Gloved, oily fingers wrap round the underside of an air tool's hard nylon grip and need something soft that doesn't slip.

Distances x run back from the grip's front end.

- The pad fills a recess 1.4 mm deep on the underside, from about x = 21 to 103, flush with a barrel about 47 mm across.
- Two nylon lands, 9 mm wide on the centreline, stay bare: x = 35 to 56 and x = 96.5 to 100.5. A latch and a lever bear on them.
- Openings in the grip to keep clear: a 10 mm hole at x = 78; a slot 7.2 mm wide from x = 86.2 to 94.6; and windows more than 8.1 mm to each side of the centreline, from x = 81.5 to 100.
- It must not peel at its edges under a twisting hand.
- 20,000 a year.

A separate pad glued into a recess would lift at so many edges, so I mould a thermoplastic elastomer straight onto the nylon. It fills the recess to its full 1.4 mm and, except round the openings, ends at the recess's steps, with no thin lip to pick at. The lands and openings are left free. Round the openings the rubber's edge is bare, and above each window only a strip about 1.5 mm wide is left. There the bond alone keeps it from peeling, so the elastomer must be a grade made to bond to nylon; ordinary grades don't.

For grip, the front part carries a honeycomb of sunk hexagons, 3.4 mm across at 4.15 mm pitch. They are only 0.35 mm deep, which leaves about 1 mm of rubber under them, and their 45 degree walls let the mould come away. The cells keep clear of the valve hole and the latch's land. A shallow groove 0.6 mm wide frames the field and leaves a smooth border. Behind the valve hole, where the openings take most of the surface, the pad is plain.

The part in FreeCAD (millimetres):

```python
"""Lower pad."""

import math

import FreeCAD as App
import Part
from FreeCAD import Vector

BODY_END = 106
VALVE_X = 78
NECK_X, NECK_R, CROWN_R = 19.5, 22.1, 23.6
PROP_LAND, HEEL_LAND, LAND_HALF = (35, 56), (96.5, 100.5), 4.5  # nylon that rises through the lower pad for latch and lever
SPRING_SLOT, SPRING_SLOT_HALF = (86.2, 94.6), 3.6
PAD_T, PAD_GROOVE, PAD_GROOVE_W, TEXTURE = 1.4, 1.4, 0.6, 0.35
PAD = [(19.8, 26, 0), (23, 18, 4), (57, 11, 40), (101.5, 11, 5), (103, 26, 0)]
LOWER_FIELD = [*PAD[:3], (80, 11, 5), (82, 26, 0)]
CELL_PITCH, CELL_AF, CELL_ROW, CELL_ROWS = 4.15, 3.4, 8.8, 5
BUSH_HOLE = 10
EAR_WINDOW, BRIDGE_HALF = [(81, -26, 0), (83, -12.3, 3), (99.5, -12.3, 3), (100, -26, 0)], 8.1


def round_corners(points, radii):
    """A closed wire through the points, with an arc at each corner that has a radius."""
    corners = []
    for i, (point, radius) in enumerate(zip(points, radii)):
        to_last = (points[i - 1] - point).normalize()
        to_next = (points[(i + 1) % len(points)] - point).normalize()
        half_angle = to_last.getAngle(to_next) / 2
        reach = radius / math.tan(half_angle)
        inward = (to_last + to_next).normalize()
        middle = point + inward * (radius / math.sin(half_angle) - radius)
        corners.append((point + to_last * reach, middle, point + to_next * reach))

    edges = []
    for i, (start, middle, end) in enumerate(corners):
        edges.append(Part.LineSegment(corners[i - 1][2], start).toShape())
        if radii[i]:
            edges.append(Part.Arc(start, middle, end).toShape())
    return Part.Wire(edges)


def rounded(corners):
    """A side view's outline through (x, z, corner radius)."""
    points = [Vector(x, 0, z) for x, z, _ in corners]
    return Part.Face(round_corners(points, [radius for _, _, radius in corners]))


def across(outline, half=30):
    """A side view drawn out along Y."""
    return outline.translated(Vector(0, -half, 0)).extrude(Vector(0, 2 * half, 0))


def skin(depth, over=0):
    """The outer layer of the grip's barrel, and some of the air above it."""
    middle = (NECK_X + BODY_END) / 2
    inner_start, inner_end = Vector(NECK_X, NECK_R - depth, 0), Vector(BODY_END, NECK_R - depth, 0)
    outer_start, outer_end = Vector(NECK_X, NECK_R + over, 0), Vector(BODY_END, NECK_R + over, 0)
    profile = Part.Wire([
        Part.Arc(inner_start, Vector(middle, CROWN_R - depth, 0), inner_end).toShape(),
        Part.LineSegment(inner_end, outer_end).toShape(),
        Part.Arc(outer_end, Vector(middle, CROWN_R + over, 0), outer_start).toShape(),
        Part.LineSegment(outer_start, inner_start).toShape(),
    ])
    return Part.Face(profile).revolve(Vector(0, 0, 0), Vector(1, 0, 0), 360)


def below(span, half):
    """A rounded block on the grip's underside."""
    block = Part.makeBox(span[1] - span[0], 2 * half, 15, Vector(span[0], -half, -30))
    upright = [e for e in block.Edges if abs(e.tangentAt(e.FirstParameter).z) > 0.9]
    return block.makeFillet(1.5, upright)


def spring_slot(depth=10, taper=2):
    """The spring's window, which widens downward."""
    middle = sum(SPRING_SLOT) / 2
    length, width = SPRING_SLOT[1] - SPRING_SLOT[0], 2 * SPRING_SLOT_HALF
    grow = depth * math.tan(math.radians(taper))
    sections = []
    for z, extra in ((-18, 0), (-18 - depth, grow)):
        dx, dy = length / 2 + extra, width / 2 + extra
        points = [
            Vector(middle - dx, -dy, z),
            Vector(middle + dx, -dy, z),
            Vector(middle + dx, dy, z),
            Vector(middle - dx, dy, z),
        ]
        sections.append(round_corners(points, [0.8 + extra] * 4))
    return Part.makeLoft(sections, True)


def hexagon(apothem, z):
    """A hexagon with two of its flats square to X."""
    radius = apothem / math.cos(math.radians(30))
    angles = [math.radians(30 + 60 * i) for i in range(6)]
    points = [Vector(radius * math.cos(a), radius * math.sin(a), z) for a in angles]
    return Part.makePolygon(points + points[:1])


def cell_places(field):
    """The honeycomb: staggered rows along the barrel, inside the field and clear of the hole and the latch's land."""
    rise, middle = CROWN_R - NECK_R, (NECK_X + BODY_END) / 2
    arc_radius = (((BODY_END - NECK_X) / 2) ** 2 + rise ** 2) / (2 * rise)
    clear = (BUSH_HOLE + CELL_AF) / 2 + 0.6
    for row in range(-CELL_ROWS, CELL_ROWS + 1):
        for k in range(-14, 6):
            x, turn = VALVE_X + (k + row % 2 / 2) * CELL_PITCH, row * CELL_ROW
            r = CROWN_R - arc_radius + math.sqrt(arc_radius ** 2 - (x - middle) ** 2)
            low = r * math.cos(math.radians(abs(turn) + CELL_ROW / 2))
            inside = all(field.isInside(Vector(x + dx, 0, -low), 1e-6, True) for dx in (-CELL_AF / 2, CELL_AF / 2))
            on_land = abs(row) < 2 and PROP_LAND[0] - CELL_AF < x < PROP_LAND[1] + CELL_AF
            if inside and not on_land and math.hypot(x - VALVE_X, r * math.sin(math.radians(turn))) > clear:
                lean = math.degrees((x - middle) / arc_radius)
                yield (
                    App.Placement(Vector(0, 0, 0), App.Rotation(Vector(1, 0, 0), turn + 180))
                    * App.Placement(Vector(x, 0, r), App.Rotation(Vector(0, 1, 0), lean))
                )


# the pad, with room for the lands
rubber = skin(PAD_T).common(across(rounded([(x, -z, r) for x, z, r in PAD])))
for span in (PROP_LAND, HEEL_LAND):
    rubber = rubber.cut(below(span, LAND_HALF))

# the valve boss's hole and the windows for the lever's ears and spring
bush_hole = Part.makeCone(
    BUSH_HOLE / 2 - 0.2, BUSH_HOLE / 2 + 0.2, 12, Vector(VALVE_X, 0, -14), Vector(0, 0, -1)
)
ear_window = across(rounded(EAR_WINDOW), half=10)
rubber = (
    rubber.cut(bush_hole)
    .cut(ear_window.translated(Vector(0, BRIDGE_HALF + 10, 0)))
    .cut(ear_window.translated(Vector(0, -BRIDGE_HALF - 10, 0)))
    .cut(spring_slot())
)

# the groove round the pad's field, and the cells in it
outline = rounded([(x, -z, r) for x, z, r in LOWER_FIELD])
field = across(outline.makeOffset2D(-PAD_GROOVE - PAD_GROOVE_W))
groove = across(outline.makeOffset2D(-PAD_GROOVE)).cut(field).common(skin(TEXTURE, over=1))

cell_floor = CELL_AF / 2 - TEXTURE
cell_height = 1.4 * TEXTURE
cell = Part.makeLoft(
    [hexagon(cell_floor, -TEXTURE), hexagon(cell_floor + cell_height, cell_height - TEXTURE)], True
)
cells = []
for place in cell_places(field):
    placed = cell.copy()
    placed.Placement = place
    cells.append(placed)

result = rubber.cut(groove).cut(cells)
Part.show(result)
```
